- Purpose: shut a hand hole under the connector box of a robot's base. Fitters reach through it to arrange cable loops.
- Datum: the hole's centre, x forward and y to the left.
- The hole is 40 mm along x and 240 mm along y.
- The box's underside is flat, 310 mm wide along y, and lies 8 mm above the floor. Four M4 threads open in it at (±24, ±137). They run through into the box, whose floor is 6.5 mm thick.
- The cast foot begins 40 mm forward of the centre.
- Nothing may touch the floor, which may be slightly uneven.
- Loose cables may rest on the inside. Dust and splashes come from below; liquid gasket closes the joint.
- Quantity: 400 a year.

Only four screws hold the cover, and along y they stand 274 mm apart. The long edges must stay flat on their gasket between them, so I take 3 mm steel. It is (3/2)³ = 3.4 times as stiff as 2 mm.

The height still works: 8 mm less the 3 mm plate, a 0.5 mm washer and a 2.2 mm button head leaves 2.3 mm above the floor.

The plate measures 76 × 308 mm with R4 corners. It overlaps the hole by 18 mm along the long sides and 34 mm at the ends, which gives the gasket a wide band. Its front edge stays 2 mm from the foot. Four 4.5 mm holes take the screws.

It is a flat laser-cut piece of mild steel, with no bends that would use up the height. Powder coat covers the side that faces wet floors.

The model, in CadQuery:

```python
"""Floor plate, drawn upside down: z = 0 lies on the box's underside, z points to the floor and y to the right."""

import cadquery as cq

CLEAR = {3: 3.4, 4: 4.5, 5: 5.5, 6: 6.6, 8: 9, 10: 11, 14: 15.5}


def corners(u, v):
    return [(u, v), (-u, v), (-u, -v), (u, -v)]


FOOT = 155
FLOOR_SCREWS = corners(24, 137)

result = (
    cq.Workplane("XY")
    .box(2 * 38, 2 * (FOOT - 1), 3, centered=(True, True, False))
    .edges("|Z")
    .fillet(4)
    .faces(">Z")
    .workplane(origin=(0, 0, 3))
    .pushPoints(FLOOR_SCREWS)
    .hole(CLEAR[4])
)
```
